Design the pin on which a drone's folding arm turns. It passes through two aluminium cheeks with 6 mm reamed bores, chamfered to 6.8 mm at the outer faces; measured from the hinge's middle, each cheek runs from 10 to 15.5 mm. Between them turn the arm's two ears, each from 5 to 9.75 mm, also bored 6 mm. In flight the ears push on the pin with 2.6 kN in all, square to it. The arm swings by 90° a few times a day, in dust and damp. The pin must stand still in the cheeks so that only the ears wear on it, and hand tools must get it out for service. The yearly need is 1,800.

Each ear brings 1.3 kN about 5.5 mm from the middle of its cheek. On a 5.975 mm shank that is 1,300 x 5.5 / 20.9 = about 340 MPa, too much for plain steel with a margin, so I turn the pin from 42CrMo4 bar with 900 MPa yield. Nickel plating keeps rust off.

The shank leaves 0.025 mm of play in the bores. It is 30.9 mm long where the cheeks measure 31, so a screw and an 8 mm washer at its end pull on the cheek and not on the pin's end. That nips the cheeks and keeps the pin from turning. A common 7 mm washer would hardly reach past the bore's 6.8 mm mouth. The head is 7.8 mm across and 1.5 mm thick, with two flats 7 mm apart for a spanner to hold while the screw is tightened.

The M3 thread is 4.2 mm deep and its drilled hole 5.2 mm. Both end inside the 5.5 mm cheek, so the pin is solid where it bends.

CAD program (build123d, mm):

```python
"""Pivot, along z from under its head: z = 0 is one cheek's outer face, 15.5 from the hinge's middle."""

from build123d import *

M25 = 2.5
M3 = 3
TAP_DRILL = {M25: 2.05, M3: 2.5}
THREAD_DEPTH, DRILL_DEPTH = 7.5, 8.5  # blind tapped holes
CHEEK_OUT = 15.5
PIVOT_HEAD_D, PIVOT_HEAD_H = 7.8, 1.5
PIVOT_D, PIVOT_PLAY = 6, 0.025  # full thrust puts 2.6 kN on it and bends it to about 340 MPa
PIVOT_FLATS = 7  # a spanner holds the head while the screw is tightened to 0.8 N m
PIVOT_NIP = 0.1  # the pivot is this short, so that its screw nips the cheeks and it cannot turn
PIVOT_THREAD = 4.2  # ends inside the cheek, and leaves the pivot solid where it bends
ON_BASE = (Align.CENTER, Align.CENTER, Align.MIN)


def drill(at, along, d, depth):
    with Locations(Plane(origin=at, z_dir=along)):
        Cylinder(d / 2, depth, align=ON_BASE, mode=Mode.SUBTRACT)


def tap_blind(at, along, d, depth=THREAD_DEPTH):
    drill(at, along, d, depth)
    drill(at, along, TAP_DRILL[d], depth + DRILL_DEPTH - THREAD_DEPTH)


PIVOT_L = 2 * CHEEK_OUT - PIVOT_NIP

with BuildPart() as p:
    Cylinder((PIVOT_D - PIVOT_PLAY) / 2, PIVOT_L, align=ON_BASE)
    Cylinder(PIVOT_HEAD_D / 2, PIVOT_HEAD_H, align=(Align.CENTER, Align.CENTER, Align.MAX))
    rims = p.edges().filter_by(GeomType.CIRCLE).sort_by(Axis.Z)
    chamfer([rims[0], rims[-1]], 0.3)
    Box(2 * PIVOT_HEAD_D, PIVOT_FLATS, 3 * PIVOT_L, mode=Mode.INTERSECT)
    tap_blind((0, 0, PIVOT_L), (0, 0, -1), M3, PIVOT_THREAD)

result = p.part
```
